Background: the glazed cab of a 1:50 toy backhoe loader is closed for good, and the child looks in from all sides. This piece furnishes it with a driver's seat, a steering console and a side desk. x runs across, y back and z up, in mm, from the ground midway between the axles.

- Cab floor: z 26, 1.5 thick, between side walls at x ±11.3. It has 2.8 holes at (−9.3, 10) and (9.3, 28), with free space below.
- The floor is open ahead of y 5.2, and this should be hidden from above as far as y 3.
- Rear wall of the well: y 36.
- Steering wheel: stands at z 38 on the axis x 0, y 7.3. Its foot is 3.2 across, and its 2.4 peg has a flat 0.8 from the axis, toward the rear. The peg is heat-staked from below, into a head 3.6 across and 0.6 thick.
- The wheel must not turn.
- Ceiling: z 57.9.
- No load in play; it must not rattle.
- One per toy, 60,000 a year.

Nobody can touch this piece, so it only has to look right and stay put. One ABS moulding in dark grey gives seat, console and desk together, cored from below so that the blocks don't sink.

A base plate 1.3 mm thick runs from y 2.7 to 34.5 and hides the front opening as far as asked. It is 22.2 mm wide, just inside the walls. From it rise the console to z 38, the seat to z 35 and the desk to z 38 on one side, all with 1.1 mm walls. The backrest goes up to z 49, so that it shows through the windows.

The console's top has a 2.6 mm hole with a flat 0.9 mm from the axis. The wheel's peg fits only one way round. With 0.1 mm of play all round it could still turn about 15° either way, so its end is heat-staked inside the hollow console, which holds the wheel down and still.

Two 2.6 mm posts pass through the cab floor and are heat-staked underneath. They stand at opposite corners, which stops the plate from turning or lifting with only two joints.

The model, in FreeCAD:

```python
"""Interior."""

import math

import FreeCAD as App
import Part
from FreeCAD import Vector

WALL, DRAFT = 1.3, 1
POST_D = 2.6
PEG_D = 2.4
PLAY = 0.2
CHASSIS_TOP = 24.5
FLOOR = 26
WELL_X = 11.5
WELL_FRONT = 2.5
WELL_BACK = 36
CONSOLE, SEAT, SIDE_DESK = (-4.5, 4.5, 3, 11.6, 38), (-5.5, 5.5, 15.5, 26, 35), (-11, -6.8, 14, 33, 38)
BACKREST, INTERIOR_T = [(23.3, 34.5), (23.8, 49), (25.2, 49), (25.5, 34.5)], 1.1
COLUMN_Y = 7.3
COLUMN_FLAT = 0.8
INTERIOR_POSTS = ((-9.3, 10), (9.3, 28))


def block(x0, x1, y0, y1, top, base, inset=0, radius=0.8, edge=0):
    """A drafted block with round corners, and its top edge rounded by edge."""
    x, y = (x1 - x0) / 2 - inset, (y1 - y0) / 2 - inset
    height = top - inset - base
    narrowing = height * math.tan(math.radians(DRAFT))
    x_top, y_top = x - narrowing, y - narrowing
    # a wedge narrows along its Y, so it is stood up
    solid = Part.makeWedge(-x, 0, -y, -y_top, -x_top, x, height, y, y_top, x_top)
    solid.Placement = App.Placement(
        Vector((x0 + x1) / 2, (y0 + y1) / 2, base), App.Rotation(Vector(1, 0, 0), 90)
    )
    corners = [e for e in solid.Edges if e.BoundBox.ZLength > 0.1]
    solid = solid.makeFillet(radius, corners)
    if edge:
        top_face = max(solid.Faces, key=lambda f: f.CenterOfMass.z)
        solid = solid.makeFillet(edge, top_face.Edges)
    return solid


def stud(at, d, top, grip):
    """A stud that hangs from top through the grip, with its staked head."""
    head, spread = d / 4, 1.6
    shank = Part.makeCylinder(d / 2, grip, Vector(*at, top - grip))
    return shank.fuse(Part.makeCylinder(d * spread / 2, head, Vector(*at, top - grip - head)))


def keyed(grow=0):
    """The section of the steering column's peg, whose flat sets the way that the wheel leans."""
    r = (PEG_D + grow) / 2
    flat = COLUMN_FLAT + grow / 2
    x = math.sqrt(r**2 - flat**2)
    left, right = Vector(-x, flat, 0), Vector(x, flat, 0)
    arc = Part.Arc(left, Vector(0, -r, 0), right).toShape()
    return Part.Face(Part.Wire([arc, Part.makeLine(right, left)]))


def prism(points, direction):
    """The closed outline through the points, extruded along direction."""
    return Part.Face(Part.makePolygon(points + points[:1])).extrude(direction)


backrest_top = BACKREST[1][1]
backrest_front = prism(
    [
        Vector(SEAT[1] - 0.4, 0, FLOOR),
        Vector(SEAT[1] - 1.2, 0, backrest_top),
        Vector(1.2 - SEAT[1], 0, backrest_top),
        Vector(0.4 - SEAT[1], 0, FLOOR),
    ],
    Vector(0, 70, 0),
)
backrest_front = backrest_front.makeFillet(2.5, [
    e for e in backrest_front.Edges
    if e.BoundBox.ZMin > backrest_top - 0.1 and e.BoundBox.YLength > 1
])

interior = prism(
    [Vector(SEAT[0], y, z) for y, z in BACKREST], Vector(SEAT[1] - SEAT[0], 0, 0)
).common(backrest_front)
for part in (CONSOLE, SEAT, SIDE_DESK):
    interior = interior.fuse(block(*part, FLOOR, radius=1.5, edge=0.8))
interior = interior.fuse(
    block(0.4 - WELL_X, WELL_X - 0.4, WELL_FRONT + 0.2, WELL_BACK - 1.5, FLOOR + WALL, FLOOR, radius=1.2)
)
for part in (CONSOLE, SEAT, SIDE_DESK):
    interior = interior.cut(block(*part, FLOOR, inset=INTERIOR_T, radius=0.6, edge=0.3))
column_hole = keyed(PLAY).extrude(Vector(0, 0, CONSOLE[4] - FLOOR))
interior = interior.cut(column_hole.translated(Vector(0, COLUMN_Y, FLOOR)))
for at in INTERIOR_POSTS:
    interior = interior.fuse(stud(at, POST_D, FLOOR, FLOOR - CHASSIS_TOP))

result = interior.removeSplitter()
Part.show(result)
```
